- Clutch half in a toy robot's shoulder: carries an arm's swing, and clicks past near 90 mN m when a child forces the arm.
- Datum: middle plane of the face teeth, on the axis; depths run away from the crank.
- Acetal crank: 20 radial teeth, radius 5.5 to 8 mm, 32° flanks, overlapping this part's teeth by 0.6 mm.
- Shaft: 6 mm, with two opposite keys 1.6 mm wide reaching radius 4.3 mm. This part slides on it; a flange on the shaft faces it at depth 12.1 mm.
- Spring: 11 mm outside, 9 mm inside, between this part and the flange; 11.5 N when 9.6 mm long.
- Fixed bearing round this part, in two halves: 16.8 mm bore, depth 1.5 to 4.1 mm in the rear half and 2 to 3.6 mm in the front half; up to 97 N across.
- 300,000 a year, two a robot.

The teeth rub on acetal whenever the arm clicks, so I use PA6: unlike plastics wear each other less. The part is injection moulded with the teeth in the cavity.

A disc carries the teeth and takes the spring at depth 2.5 mm, which gives the spring its 9.6 mm. Round it runs a 16.6 mm rim, 0.2 mm smaller than the bearing. The rim is long enough to stay under the bearing through the whole slide, and ends in a small lip.

A sleeve inside the spring guides the part on the shaft. It ends at 11 mm, so it meets the flange after 1.1 mm of travel, more than the 0.6 mm the teeth need to pass.

The keyways cut right through the sleeve's wall, so the keys bear far out. At 90 mN m they press with 90 / 3.7 = 24 N; with friction of 0.2 that holds back 5 N, and the spring's 11.5 N still closes the teeth.

The model, in build123d:

```python
"""Slip hub. Its rim runs in the fixed bearing. Its sleeve meets the shaft's flange at the end of its travel.

z = 0 is the middle plane of the teeth; depths run toward -z.
"""

import math
from build123d import *

def slope(degrees):
    return math.tan(math.radians(degrees))


def oblong(x0, y0, x1, y1):
    return (x0, y0), (x1, y0), (x1, y1), (x0, y1)


RIB_DRAFT = 0.6
RIB = 1.2
TALL = 45  # where pad and post end unless told
FIT = 0.1  # a side, where one moulding locates in another
PLAY = 0.2  # in running fits
HUB_STEM_D = 6
HUB_FLANGE_T = (-4.9, -3.1)
HUB_KEY_R, HUB_KEY_W = 4.3, 1.6  # two keys, so far out that the slip hub still slides under torque
SLIP_T, SLIP_TEETH, SLIP_R, SLIP_TOOTH_H = -17, 20, (5.5, 8), 0.8  # flanks of 32 degrees
SLIP_DISC, SLIP_SLEEVE_D, SLIP_TRAVEL = 2.5, 8.6, 1.1
SLIP_RIM_D, SLIP_RIM_L, SLIP_LIP = 16.6, 4.6, 1


def inset(points, by):
    """The outline with every side moved inward."""
    turn = math.copysign(1, sum(a[0] * b[1] - b[0] * a[1] for a, b in zip(points, (*points[1:], points[0]))))
    moved = []
    for k, p in enumerate(points):
        ways = (Vector(p) - Vector(points[k - 1])).normalized(), (Vector(points[(k + 1) % len(points)]) - Vector(p)).normalized()
        a, b = (Vector(-w.Y, w.X) * turn for w in ways)
        moved.append(tuple(Vector(p) + (a + b) * by / (1 + a.dot(b)))[:2])
    return tuple(moved)


def rim(points, z, radius):
    wire = Wire.make_polygon([(x, y, z) for x, y in points])
    return Face(wire).fillet_2d(radius, wire.vertices()).outer_wire() if radius else wire


def stack(*levels, radius=0):
    """A faceted solid through levels of (outline, height)."""
    return Solid.make_loft([rim(points, z, radius) for points, z in levels], True)


def pad(points, base, top=TALL, draft=RIB_DRAFT, radius=0):
    """An outline at the height base, raised or sunk to top with draft; a negative draft widens it."""
    return stack((points, base), (inset(points, abs(top - base) * slope(draft)), top), radius=radius)


def post(at, d, base, top=TALL, draft=RIB_DRAFT):
    """A round post or hole of diameter d at the height base, which narrows toward top."""
    plane, high = Plane((*at, base), z_dir=(0, 0, top - base)), abs(top - base)
    return Solid.make_cone(d / 2, d / 2 - high * slope(draft), high, plane) if draft else Solid.make_cylinder(d / 2, high, plane)


def face_teeth(first):
    """Radial teeth about z = 0, whose flanks run to the axis; first: the angle of one from y."""
    flank = slope(90 / SLIP_TEETH)
    ends = []
    for r in SLIP_R:
        high = SLIP_TOOTH_H / 2 * r / SLIP_R[1]
        steps = (1.85, -SLIP_TOOTH_H / 2), (1.85, -0.85 * high), (0.25, 0.75 * high)
        half = [(w * r * flank, r, z) for w, z in steps]
        ends.append(Wire.make_polygon([*half, *((-x, y, z) for x, y, z in half[::-1])]))
    tooth = Solid.make_loft(ends, True)
    return [tooth.rotate(Axis.Z, first + k * 360 / SLIP_TEETH) for k in range(SLIP_TEETH)]


end, r, lip = SLIP_T - HUB_FLANGE_T[0] + SLIP_TRAVEL, SLIP_RIM_D / 2, -SLIP_RIM_L - SLIP_LIP
with BuildPart() as hub:
    with BuildSketch(Plane.XZ):
        Polygon((0, -SLIP_TOOTH_H / 2), (r - FIT / 2, -SLIP_TOOTH_H / 2), (r, -SLIP_RIM_L), (r + 0.5, -SLIP_RIM_L), (r + 0.5, lip), (r - RIB, lip), (r - RIB - FIT, -SLIP_DISC), (0, -SLIP_DISC), align=None)
    revolve(axis=Axis.Z)
    add([post((0, 0), SLIP_SLEEVE_D + FIT, -SLIP_DISC, end), *face_teeth(180 / SLIP_TEETH)])
    add([post((0, 0), HUB_STEM_D + PLAY - FIT / 2, 0, end, -RIB_DRAFT),
         pad(oblong(-HUB_KEY_W / 2 - FIT, -HUB_KEY_R - PLAY, HUB_KEY_W / 2 + FIT, HUB_KEY_R + PLAY), 0, end, -RIB_DRAFT)], mode=Mode.SUBTRACT)

result = hub.part
```
